We need the cross wall behind the electrics bay of a mobile pallet wrapper's chassis; 300 a year. Heights are from the floor, widths from the centreline.

- The deck's underside is at 328.5. The bay's floor plate, 60 to 64.8, butts on the wall's front.
- Two axle plates, 6.35 thick with outer faces at ±228, butt on its rear face from 80 upward. Together they bring at most 3.4 kN.
- Thin side covers lie with their inner faces at ±300.5. Each has three M5 screws, 20 ahead of the wall's rear face, at heights 86, 196 and 306. Nobody can reach behind them once the covers are on.
- Two panel sockets face aft at height 288: M32 at 50 left, M22 on the centreline.
- A cable bundle needs a 50 mm grommet hole at 110 left, height 275.

The bay is dry but dusty.

The covers' screws need something to bite on at right angles to the wall, so I fold the wall's ends forward into 40 mm flanges. One U of 4.76 mm S235 plate then does both jobs, and the flanges stiffen its ends. Laser cutting and two bends suit 300 a year, and S235 welds readily to the deck, floor and axle plates.

The thickness comes from the threads. M5 has a 0.8 mm pitch, so 4.76 mm gives nearly six turns, and the six cover screws go into tapped holes without nuts. The flanges' outer faces stand at ±300.5, flat against the covers. The wall runs from 60 to 328.5, so it meets the deck along its full width.

The sockets get holes of 32.3 and 22.3 mm. About 20 mm of plate remains between the larger one and the 50 mm cable hole, and 24 mm above it to the deck.

The model, in CadQuery:

```python
"""Rear wall."""

import cadquery as cq

SKIN = 1.52
PLATE5 = 4.76
PLATE10 = 9.53
BEND_R = 5.5  # inside radius

HALF_W = 302
INNER_W = HALF_W - SKIN
SILL_Z, DECK_Z = 60, 338
UNDER_DECK = DECK_Z - PLATE10
BIG_WAY_D = 50
REAR_WALL_X, WALL_FLANGE = 184, 40
COVER_SCREWS = [(REAR_WALL_X + 20, z) for z in (86, 196, 306)]  # (x, z), in both flanges
REAR_WAY = (110, 275)  # (y, z)
POWER_NECK = 32
SIGNAL_NECK = 22
MAST_PLUG = (50, 288)
PANEL_PLUG = (0, 288)

x = REAR_WALL_X
holes = [
    (MAST_PLUG, POWER_NECK + 0.3),
    (PANEL_PLUG, SIGNAL_NECK + 0.3),
    (REAR_WAY, BIG_WAY_D),
]

tip = x + WALL_FLANGE
wall = (
    cq.Workplane("XY", origin=(0, 0, SILL_Z))
    .polyline([
        (tip, INNER_W),
        (x, INNER_W),
        (x, -INNER_W),
        (tip, -INNER_W),
        (tip, -INNER_W + PLATE5),
        (x + PLATE5, -INNER_W + PLATE5),
        (x + PLATE5, INNER_W - PLATE5),
        (tip, INNER_W - PLATE5),
    ])
    .close()
    .extrude(UNDER_DECK - SILL_Z)
)

# Bends, inside and outside
wall = wall.edges("|Z").edges(">>X[1]").fillet(BEND_R)
wall = wall.edges("|Z").edges("<X").fillet(BEND_R + PLATE5)

# Cover screws, through both flanges
wall = wall.cut(
    cq.Workplane("XZ").pushPoints(COVER_SCREWS).circle(5 / 2).extrude(HALF_W, both=True)
)

# Plugs and cable way, through the web
for place, d in holes:
    wall = wall.cut(
        cq.Workplane("YZ", origin=(x, 0, 0)).center(*place).circle(d / 2).extrude(10, both=True)
    )

result = wall
```
